- Part of the welded top frame of a driverless vehicle: runs lengthwise under the sheet deck and keeps the two ends of the frame apart.
- Datum: vehicle centre; heights from the deck's underside.
- Ends meet two cross tubes, 40 mm deep, with facing sides at x ±460 and tops at height 0.
- Two shorter ties of the same depth are welded to its inner side at x ±178; a ledge 20 mm wide meets that side at each end.
- An M3 deck screw comes down at x 0, y 206 and reaches 4 mm below the deck.
- Free room sideways: y 150 (light carrier) to y 260 (lift column).
- Load: when the vehicle hangs from slings at 45°, about 2 kN of end thrust.
- Made 80 times a year; indoor use.

Strength hardly decides this part: 2 kN on about 420 mm² is 5 MPa. The joints do. A 40 × 40 × 3 mm tube is as deep as the cross tubes, so its top lies flush under the deck and its ends can be welded all round.

It is sawn to 920 mm from S235 tube and centred on y 206, right under the deck screw. That leaves 34 mm to the lift column and 36 mm to the light carrier.

The 3 mm wall takes the M3 screw directly, with six turns of thread. This hole is drilled and tapped only once the frame is welded, because a thread made in the loose tube would move with the weld shrinkage and miss the deck's hole.

CAD program (OpenSCAD, mm):

```openscad
// Top rail. The origin is the middle of the tube's axis: y 206 in the vehicle, 20 below the deck's underside.

$fn = 96;

TUBE = 40;
TUBE_WALL = 3;
TUBE_R = 6;
TOP_CROSS_X = 480;
COVER_SCREW = 3;
eps = 0.01;

start = TUBE / 2 - TOP_CROSS_X;
end = TOP_CROSS_X - TUBE / 2;
threads = [[0, 0]];
width = TUBE;

module rectangle_rounded(x, y, r) {
    offset(r = r)
        square([x - 2 * r, y - 2 * r], center = true);
}

module drill(points, diameter, depth) {
    for (p = points)
        translate([p[0], p[1], -depth - eps])
            cylinder(d = diameter, h = depth + 2 * eps);
}

module length() {
    difference() {
        translate([start, 0, 0])
            rotate([90, 0, 90])
                linear_extrude(height = end - start)
                    difference() {
                        rectangle_rounded(width, TUBE, TUBE_R);
                        rectangle_rounded(width - 2 * TUBE_WALL, TUBE - 2 * TUBE_WALL, TUBE_R - TUBE_WALL);
                    }
        translate([0, 0, TUBE / 2])
            drill(threads, COVER_SCREW, TUBE_WALL);
    }
}

length();
```
